A robot arm's position memory is kept by a small battery board while the power is off. This part carries that board and closes the window through which it is changed, in a 4 mm connector plate at the back of the arm's base. From the window's centre, the window is 82 × 76 mm and the plate has M4 threads at ±47, ±44 mm. The board, 78 × 72 mm, stands on four bought M3 standoffs with 4.2 mm shanks at ±35, ±32 mm, and must pass through the window together with the part. Outside, a connector flange begins 62 mm to one side and screw heads 59 mm to the other, and the plate ends 65 mm above and below. Dust and splash must stay out (IP54). We need 300 a year.

The part carries only a light board, so a flat plate is enough: S235, 2 mm thick, laser-cut, deburred and painted. No fold is needed, because the seal is a bead of liquid gasket on a flat face.

At 106 × 100 mm it overlaps the window by 12 mm all round. That leaves at least 6.2 mm of land between each 4.5 mm screw hole and the window's nearest corner for the gasket, and 6 mm from hole centre to the outer edge. It stays clear of the connector flange and the screw heads.

Four 4.2 mm holes take the standoffs, which are pressed in. Board and cover then come out as one piece after four screws are undone. The corners are rounded to 4 mm so that they don't catch hands.

The part in build123d (millimetres):

```python
"""Battery cover."""

from collections import namedtuple
from build123d import *

CLEAR = {3: 3.4, 4: 4.5, 5: 5.5, 6: 6.6, 8: 9, 10: 11, 12: 13.5, 16: 17.5, 20: 22}


def corners(x, y):
    return [(x, y), (-x, y), (-x, -y), (x, -y)]


HATCH_W = 106
HATCH_H = 100
HATCH_T = 2
HATCH_SCREWS = corners(47, 44)
BOARD_SCREWS = corners(35, 32)
Feature = namedtuple("Feature", "kind name at size")
FEATURES = []


def listed(kind, name, at, **size):
    FEATURES.append(Feature(kind, name, at, size))


def outline(points, radius=0):
    """A polygon with round corners; a third number gives a corner a radius of its own."""
    with BuildSketch() as shape:
        with BuildLine():
            Polyline(*[p[:2] for p in points], close=True)
        make_face()
        for p in points:
            if r := p[2] if len(p) > 2 else radius:
                fillet(shape.vertices().sort_by_distance((*p[:2], 0))[0], r)
    return shape.sketch


def raised(at, shape, height, radius=0, mode=Mode.ADD):
    """Extrudes a sketch, or a polygon's points, from a face."""
    sketch = outline(shape, radius) if isinstance(shape, list) else shape
    return extrude(at.location * sketch, height, dir=at.z_dir, mode=mode)


def plate(shape, thickness):
    listed("plate", "", Plane.XY, shape=shape, thickness=thickness)
    raised(Plane.XY, shape, thickness)


def pierced(points, radius=0, holes=(), windows=()):
    """A blank's sketch: holes are (diameter, points), windows (points, radius)."""
    with BuildSketch() as blank:
        add(outline(points, radius))
        for d, places in holes:
            with Locations(*places):
                Circle(d / 2, mode=Mode.SUBTRACT)
        for window in windows:
            add(outline(*window), mode=Mode.SUBTRACT)
    return blank.sketch


with BuildPart() as part:
    plate(pierced(corners(HATCH_W / 2, HATCH_H / 2), 4, [(CLEAR[4], HATCH_SCREWS), (4.2, BOARD_SCREWS)]), HATCH_T)

result = part.part
```
